The lower shell of a plug-in mains supply carries its circuit board and slides into a bay 112.5 mm wide and 41.65 high; 20,000 are needed yearly. From the front panel's outer face (x), the centreline (y, left positive) and the underside (z), it meets the panel's lower flange (M3 threads at x 6, y 36.7, 7.5, -36.7) and 1 mm upper flange (underside z 40.2, inside bend radius 1); the cover's side flanges (109.9 over, threads at x 16.2, 111.2, 206.2, z 36.2) and rear wall (inner face x 239.2, screws at y ±42, z 5.5); five 4.2 mm standoffs at (124, 47), (17, 9), (72, -33), (193, -48), (201.5, 21.5); fans 40 mm square with their seat, x 21 to 62.5, centred on y -20.75, down to z 0.2; and a bay key on the left, 2 wide, from x 231 at z 8. The panel may be pulled with 200 N.

The shell must be stiff and, to slide in its bay, flush outside. I stamp it from 1 mm galvanised steel in a progressive die, as a U channel 112 mm wide with bend radii of 1 mm.

The walls stop at 40.2 mm, so the panel's upper flange passes over them. Their front corners are rounded to 1.5 mm to clear its bend.

The fans reach below the floor's inner face, so the floor has a window of 42.1 x 40.6 mm, 0.3 mm clear all round.

A full M3 countersink would be 1.3 mm deep, more than the sheet. I use cones 0.6 mm deep over 4.4 mm holes, for undercut heads. If the three floor screws took the whole pull, each would carry 67 N.

At the rear, two tabs 10 mm wide fold up between relief slots. Their extruded collars give the cover's screws 2 mm of thread. A slot 3 mm wide and 12 mm long, open to the rear, takes the key.

The model, in CadQuery:

```python
"""Base."""

import cadquery as cq

LENGTH, WIDTH, HEIGHT = 240, 112, 41.2  # a 1U chassis of 1 mm sheet is 41.65 high inside
SHEET, COVER_T = 1, 0.8
WALL_H = HEIGHT - SHEET
REAR_X = LENGTH - COVER_T
TAB_Y, TAB_W, TAB_H, TAB_SCREW_Z = 42, 10, 9, 5.5  # the base's tabs behind the rear wall
TAB_ROOT, RELIEF = REAR_X - 3 * SHEET, 1.5
KEY_L, KEY_W, KEY_Z = 12, 3, 8  # a slot in the far wall takes the bay's key, which stops a module that is upside down
CSK_D, CSK_HOLE = 5.6, 4.4
M3 = 3
COLLAR_H = 1
FLANGE_SCREW_X = 6
FOOT_SCREW_Y = (36.7, 7.5, -36.7)
SIDE_SCREW_X, SIDE_SCREW_Z = [16.2 + 95 * k for k in range(3)], HEIGHT - 5  # the far side mirrors the near one
HANDLE_Y = -20.75
FAN = 40
FAN_T = 20
FAN_WASHER = 0.5
FAN_X = 22
FAN_PLAY = 0.3
FAN_WINDOW = (SHEET + 2 * FAN_T + FAN_WASHER + 2 * FAN_PLAY, FAN + 2 * FAN_PLAY)
FAN_WINDOW_AT = (FAN_X - SHEET - FAN_PLAY + FAN_WINDOW[0] / 2, HANDLE_Y)
STANDOFF_D = 4.2
STANDOFFS = [(124, 47), (17, 9), (72, -33), (193, -48), (201.5, 21.5)]
ON_FLOOR = (False, True, False)


def countersinks(body, plane, points, t):
    return body.copyWorkplane(plane).pushPoints(points).cskHole(CSK_HOLE, CSK_D, 90, depth=t)


inside = (
    cq.Workplane(origin=(SHEET, 0, SHEET))
    .box(LENGTH - SHEET, WIDTH - 2 * SHEET, WALL_H - SHEET, centered=ON_FLOOR)
    .edges("|X and <Z")
    .fillet(SHEET)
)
base = (
    cq.Workplane(origin=(SHEET, 0, 0))
    .box(LENGTH - SHEET, WIDTH, WALL_H, centered=ON_FLOOR)
    .edges("|X and <Z")
    .fillet(2 * SHEET)
    .cut(inside)
    .edges("|Y and >Z and <X")
    .fillet(RELIEF)
)

for y in (-TAB_Y, TAB_Y):
    relief = cq.Workplane(origin=(TAB_ROOT, y, 0)).box(
        LENGTH - TAB_ROOT, TAB_W + 2 * RELIEF, SHEET, centered=ON_FLOOR
    )
    tab = (
        cq.Workplane("XZ", origin=(0, y, 0))
        .moveTo(TAB_ROOT, 0)
        .lineTo(REAR_X - 2 * SHEET, 0)
        .tangentArcPoint((REAR_X, 2 * SHEET), relative=False)
        .lineTo(REAR_X, TAB_H)
        .lineTo(REAR_X - SHEET, TAB_H)
        .lineTo(REAR_X - SHEET, 2 * SHEET)
        .tangentArcPoint((REAR_X - 2 * SHEET, SHEET), relative=False)
        .lineTo(TAB_ROOT, SHEET)
        .close()
        .extrude(TAB_W / 2, both=True)
        .edges("|X and >Z")
        .fillet(SHEET)
    )
    base = base.cut(relief).union(tab)

fan_window = (
    cq.Workplane(origin=(*FAN_WINDOW_AT, 0))
    .box(*FAN_WINDOW, SHEET, centered=(True, True, False))
    .edges("|Z")
    .fillet(0.5)
)
standoff_holes = cq.Workplane().pushPoints(STANDOFFS).circle(STANDOFF_D / 2).extrude(SHEET)
key_slot = (
    cq.Workplane("XZ", origin=(LENGTH, WIDTH / 2, KEY_Z))
    .slot2D(2 * KEY_L, KEY_W)
    .extrude(SHEET)
)
base = base.cut(fan_window).cut(standoff_holes).cut(key_slot)

near = cq.Workplane("XZ", origin=(0, -WIDTH / 2, 0))
far = cq.Workplane("ZX", origin=(0, WIDTH / 2, 0))
under = cq.Workplane("YX")
base = countersinks(base, near, [(x, SIDE_SCREW_Z) for x in SIDE_SCREW_X], SHEET)
base = countersinks(base, far, [(SIDE_SCREW_Z, x) for x in SIDE_SCREW_X], SHEET)
base = countersinks(base, under, [(y, FLANGE_SCREW_X) for y in FOOT_SCREW_Y], SHEET)

# Extruded M3 holes in a sheet that lies COVER_T under the screw heads.
collars = cq.Workplane("YZ", origin=(REAR_X - SHEET - COLLAR_H, 0, 0)).pushPoints(
    [(-TAB_Y, TAB_SCREW_Z), (TAB_Y, TAB_SCREW_Z)]
)
base = base.union(collars.circle((M3 + SHEET) / 2).extrude(SHEET + COLLAR_H))
base = base.cut(collars.circle(M3 / 2).extrude(SHEET + COLLAR_H))

result = base
```
